This part carries the 2.3 g camera of a micro quadcopter above its circuit board. The datum is the middle of the four mounting posts, at their tops.

- Three posts are free: 18 mm ahead, left and right. Each takes a 1.2 × 4 mm screw with a 3.3 mm washer head, and at least 2.8 mm must enter the post. The feet also hold down the board's rubber grommets, which are 4.6 mm across and stand 0.2 mm above the posts.
- The camera's plate is 14 by 16 mm. Its front face is centred 1.4 mm ahead and 10.1 mm up, and looks 25 degrees upward.
- A lens holder, 9.8 mm across and 3 mm long, stands on that face. The lens, 9.6 mm across, ends 11.9 mm from it.
- The camera goes in and out from behind by thumb, with no fastener.
- Keep clear a soft pad 9 mm across, 8 mm ahead and 3.2 mm high.
- It must survive 2 m falls. Air must reach the board.
- 10,000 a year; tools may have four slides.

Thumb fitting without a fastener means the bracket itself must grip the lens holder. Polypropylene can stretch for that and flex in a fall, and at this volume it is injection moulded.

The collar's bore is 9.7 mm, 0.1 mm tight, and parallel over the 3 mm that grips. At the tightest limit it stretches by 0.2 / 9.6 = 2 per cent. Beyond the grip it widens with draft. Two windows in the top start at 3.6 mm, so they don't weaken the grip. A short visor stands 0.8 mm ahead of the lens.

The camera is changed with the bracket unscrewed from its posts. The lens must slide back 12 mm to leave the collar, but on the craft the camera's lower edge meets the board after 7 mm.

Cheeks on both sides join the collar to slim legs, which leave the board open to air and pass around the pad. The feet are 0.9 mm thick, so 3.1 mm of screw enters each post.

The mould holds the lens axis level. Two slides meet in the bore, and two form the sides. The 1.7 mm foot holes follow the mould's pull, 25 degrees off the screw, and still pass it.

CAD program (CadQuery, mm):

```python
"""Camera bracket. The datum, at the tops of the posts, is at z = 24.1; ahead is -y."""

import cadquery as cq
from math import cos, radians, sin, sqrt, tan

HOLE_SQUARE = 25.5  # the usual hole square of whoop boards, stood on a corner
POST_AT = HOLE_SQUARE / sqrt(2)
DRAFT_ANGLE = radians(0.6)
DRAFT = tan(DRAFT_ANGLE)
SEAT_TOP = 19.1
BOARD_T = 1.6
BOARD_Z = 20.8
BOARD_TOP = BOARD_Z + BOARD_T
GROMMET_FLANGE = BOARD_Z - SEAT_TOP
STACK_TOP = BOARD_TOP + GROMMET_FLANGE
TILT, CAMERA_AT = 25, (0, -1.4, 34.2)
CAMERA_W = 14
CAMERA_H = 16
HOLDER_L = 3
COLLAR_D, COLLAR_BORE, COLLAR_L, VISOR_L, VISOR_W = 11.7, 9.7, 11.4, 1.3, 4.6  # 0.1 tight on the lens holder, which a thumb pushes in and out
VENT_AT, VENT_W, VENT_FROM, VENT_TO, VENT_ROUND = 3.1, 2.1, 3.6, 8.2, 0.6
LEG_T, LEG_EDGE, LEG_FOOT_D, FRONT_LEG_W, SILL_W, SIDE_LEG_W = 0.9, 0.3, 4.6, 2.3, 1.5, 3.4
KNEE, KNEE_D, HIP = (6.6, -10.4, 25.4), 2.4, (7.7, -3.9, 26.4)
STAY_TOP, STAY = (5.1, -10.4, 38.4), (1.3, 1.6)  # the two stays under the collar's mouth
CHEEK = [
    ((26.3, 0.08), [(8.3, -2.2), (7, -2.2), (6.6, -5), (6.1, -8), (7.5, -8), (8.2, -5)]),
    ((30.2, 0.1), [(8.2, -0.5), (6.9, -0.5), (6.1, -3.6), (5.7, -6.8), (6.9, -6.8), (8.1, -3.8)]),
    ((34.2, 0.15), [(8.1, 1.3), (6.8, 1.3), (4.4, -2.2), (3.4, -6.3), (5, -6.3), (8, -2.4)]),
]
OPENING = [(0.6, -15.8), (6, -10.1), (6.05, -9.7), (6.5, -8.2), (6.5, -7.5)]  # between the front legs, whose inner edges are sharp
CHEEK_ROUND, SILL_EDGE, CAMERA_PLAY, FOOT_HOLE = 0.35, 0.08, 0.02, 1.7
CAMERA = cq.Location(CAMERA_AT, (90 - TILT, 0, 0))
PULL = cq.Vector(0, sin(radians(TILT)), cos(radians(TILT)))  # the mould's pull
POST_XY = [(0, -POST_AT), (POST_AT, 0), (0, POST_AT), (-POST_AT, 0)]


def half_section(points):
    """A closed outline of (radius, z) points, to be revolved about z."""
    return cq.Workplane(cq.Plane((0, 0, 0), (0, -1, 0), (-1, 0, 0))).polyline(points).close()


def bar(a, b, size_a, size_b, edge):
    """A round-edged bar from a to b; its sizes are (width, thickness), the width lying level."""
    way = cq.Vector(b) - cq.Vector(a)
    start, end = (cq.Sketch().rect(*size).vertices().fillet(edge) for size in (size_a, size_b))
    return (
        cq.Workplane(cq.Plane(a, way.cross(cq.Vector(0, 0, 1)), way))
        .placeSketch(start, end.moved(cq.Location(cq.Vector(0, 0, way.Length))))
        .loft()
    )


def collar():
    """In the camera's axes."""
    r, end = COLLAR_D / 2, COLLAR_L + VISOR_L
    tube = half_section([(0, 0), (r, 0), (r - DRAFT * end, end), (0, end)]).revolve(360, (0, 0, 0), (0, 1, 0))
    foot, tip = VISOR_W / 2 + VISOR_L, VISOR_W / 2 - 0.1
    visor = (
        cq.Workplane("XZ", origin=(0, 0, COLLAR_L))
        .polyline([(-foot, 0), (foot, 0), (tip, VISOR_L + 0.1), (-tip, VISOR_L + 0.1)])
        .close()
        .extrude(-COLLAR_D)
    )
    waste = (
        cq.Workplane(origin=(0, 0, COLLAR_L))
        .box(2 * COLLAR_D, 2 * COLLAR_D, 2 * VISOR_L, centered=(True, True, False))
        .cut(visor)
    )
    return tube.cut(waste)


def collar_bore():
    """Parallel where it grips the lens holder, drafted beyond; in the camera's axes."""
    r, end = COLLAR_BORE / 2, COLLAR_L + VISOR_L + 1
    outline = [(0, -0.2), (r, -0.2), (r, HOLDER_L), (r + DRAFT * end, end), (0, end)]
    return half_section(outline).revolve(360, (0, 0, 0), (0, 1, 0))


def collar_vents():
    """The two windows in the collar's top; in the camera's axes."""
    return (
        cq.Workplane("XZ", origin=(0, 2, 0))
        .pushPoints([(side * VENT_AT, (VENT_FROM + VENT_TO) / 2) for side in (1, -1)])
        .rect(VENT_W, VENT_TO - VENT_FROM)
        .extrude(-COLLAR_D / 2)
        .edges("|Y")
        .fillet(VENT_ROUND)
    )


def cheek_levels():
    return [[(x, y, z + fall * y) for x, y in outline] for (z, fall), outline in CHEEK]


def camera_room():
    """What the camera's plate takes on its way in, with draft; in the camera's axes."""
    top, length = CAMERA_W / 2 + CAMERA_PLAY, 2 * CAMERA_H
    bottom = top + DRAFT * length
    return (
        cq.Workplane(cq.Plane((0, 0, 0), (1, 0, 0), (0, sin(DRAFT_ANGLE), cos(DRAFT_ANGLE))))
        .workplane(offset=0.01)
        .center(0, COLLAR_D / 2 + 0.1)
        .polyline([(-bottom, -length), (bottom, -length), (top, 0), (-top, 0)])
        .close()
        .extrude(-CAMERA_H)
    )


def leg_from(foot, end):
    """Where a leg leaves its foot."""
    middle = cq.Vector(*foot, STACK_TOP + LEG_T / 2)
    way = cq.Vector(end[0] - foot[0], end[1] - foot[1], 0).normalized()
    return (middle + way * (LEG_FOOT_D / 2 - 0.9)).toTuple()


LEGS = {
    "front leg": (leg_from(POST_XY[0], KNEE), KNEE, FRONT_LEG_W, FRONT_LEG_W),
    "sill": (KNEE, (HIP[0] + 0.1, HIP[1], HIP[2] - 0.1), SILL_W, SILL_W - 0.1),
    "side leg": (leg_from(POST_XY[1], HIP), HIP, SIDE_LEG_W - 0.4, SIDE_LEG_W),
}


def stay_section(depth):
    """All its corners are round but the one behind, on the inside."""
    x, y = STAY[0] / 2, depth / 2
    return (
        cq.Sketch()
        .polygon([(-x, y), (-x + 0.2, -y), (x, -y), (x, y - 0.1), (-x, y)])
        .vertices(">X or <Y")
        .fillet(LEG_EDGE)
    )


def stay():
    rise = cq.Location(cq.Vector(STAY_TOP) - cq.Vector(KNEE))
    return (
        cq.Workplane(origin=KNEE)
        .placeSketch(stay_section(STAY[1]), stay_section(STAY[1] + 0.3).moved(rise))
        .loft()
    )


def cheek():
    sections = []
    for level in cheek_levels():
        section = cq.Wire.makePolygon([cq.Vector(*p) for p in level], close=True)
        sections.append(section.fillet2D(CHEEK_ROUND, section.Vertices()))
    return cq.Workplane(obj=cq.Solid.makeLoft(sections))


def opening():
    """Between the front legs; its walls lie along the mould's pull."""
    outline = (
        cq.Workplane(origin=(0, 0, KNEE[2]))
        .polyline(OPENING + [(-x, y) for x, y in OPENING[::-1]])
        .close()
        .val()
    )
    room = cq.Solid.extrudeLinear(outline.moved(cq.Location(PULL * -3)), [], PULL * 6)
    return cq.Workplane(obj=room)


feet = [xy for xy in POST_XY if xy[1] <= 0]

bracket = cq.Workplane(origin=KNEE).cylinder(LEG_T + 0.16, KNEE_D / 2).edges("%CIRCLE").fillet(LEG_EDGE)
for name, (a, b, width_a, width_b) in LEGS.items():
    edge = SILL_EDGE if name == "sill" else LEG_EDGE
    bracket = bracket.union(bar(a, b, (width_a, LEG_T - 0.1), (width_b, LEG_T), edge))
bracket = bracket.mirror("YZ", union=True)

foot = (
    cq.Workplane(origin=(0, 0, STACK_TOP))
    .pushPoints(feet)
    .circle(LEG_FOOT_D / 2)
    .extrude(LEG_T)
    .edges(">Z")
    .fillet(LEG_EDGE)
)
bracket = bracket.union(foot).cut(opening())

bracket = bracket.union(stay().union(cheek()).mirror("YZ", union=True))

bracket = bracket.union(collar().val().moved(CAMERA))
for hollow in (camera_room(), collar_bore(), collar_vents()):
    bracket = bracket.cut(hollow.val().moved(CAMERA))

for x, y in feet:
    # cored along the mould's pull
    core = cq.Workplane(cq.Plane((x, y, STACK_TOP + LEG_T / 2), (1, 0, 0), PULL)).cylinder(3 * LEG_T, FOOT_HOLE / 2)
    bracket = bracket.cut(core)

result = bracket
```
